- Job: inside an aircraft's centre wing, carry the circuit board that shares out servo power, and hold the nut for the only screw of the hatch above.
- Datum: x forward, y left from the midline, z up from the fuselage's axis.
- It spans two ribs whose facing sides stand at y = ±101.
- Board: 60 by 100 mm, under 0.1 kg, on four self-clinching M3 standoffs (4.2 mm seats) at x = 181.5 and 232.5, y = ±45.5.
- Hatch: its 12 mm post lands at x = 274, y = 0, z = 140. The M5 self-clinching nut needs a 6.4 mm seat.
- A wire loom rises behind x = 170; keep that free.
- The wing's skin closes in ahead: at y = ±100, stay behind x = 265.
- Launch at 12 g. 40 a year.

Clinched nuts and standoffs need a metal sheet, so this is a flat plate of 6061-T6, laser-cut and then drilled in a jig. At 3 mm it gives the M5 nut a firm seat, and its top lies at z = 140, where the hatch's post lands.

The plate is 201.8 mm wide, which leaves 0.1 mm for glue at each rib. It starts at x = 172, clear of the loom, and meets each rib along 68 mm. Ahead of x = 240 it narrows to a tongue, 28 mm wide at its tip, that reaches the hatch screw and keeps away from the closing skin.

The board weighs so little that even 12 g gives only about 12 N. So a window under the board and two 36 mm holes beside it take out about 37 g.

The model, in CadQuery:

```python
"""Junction deck."""

import cadquery as cq

SIDES = (-1, 1)  # right, left
FIT = 0.1
PLATE_T = 3
TOP_SCREW_X = 274
JUNCTION_Z = 140
RIB_T = 4
JUNCTION_BOARD = (207, 0, 60, 100)


def board_holes(board):
    x, y, length, width = board
    return [(x + s * (length / 2 - 4.5), y + t * (width / 2 - 4.5)) for s in SIDES for t in SIDES]


half = 105 - RIB_T - FIT

window = (
    cq.Workplane("XY", origin=(208, 0, JUNCTION_Z - PLATE_T / 2))
    .box(36, 72, 3 * PLATE_T)
    .edges("|Z")
    .fillet(10)
)

result = (
    cq.Workplane("XY", origin=(0, 0, JUNCTION_Z))
    .polyline([(172, -half), (240, -half), (244, -40), (286, -14), (286, 14), (244, 40), (240, half), (172, half)])
    .close()
    .extrude(-PLATE_T)
    .cut(window)
    .pushPoints([(206, s * 74) for s in SIDES])
    .hole(36)
    .pushPoints(board_holes(JUNCTION_BOARD))
    .hole(4.2)
    .pushPoints([(TOP_SCREW_X, 0)])
    .hole(6.4)
)
```
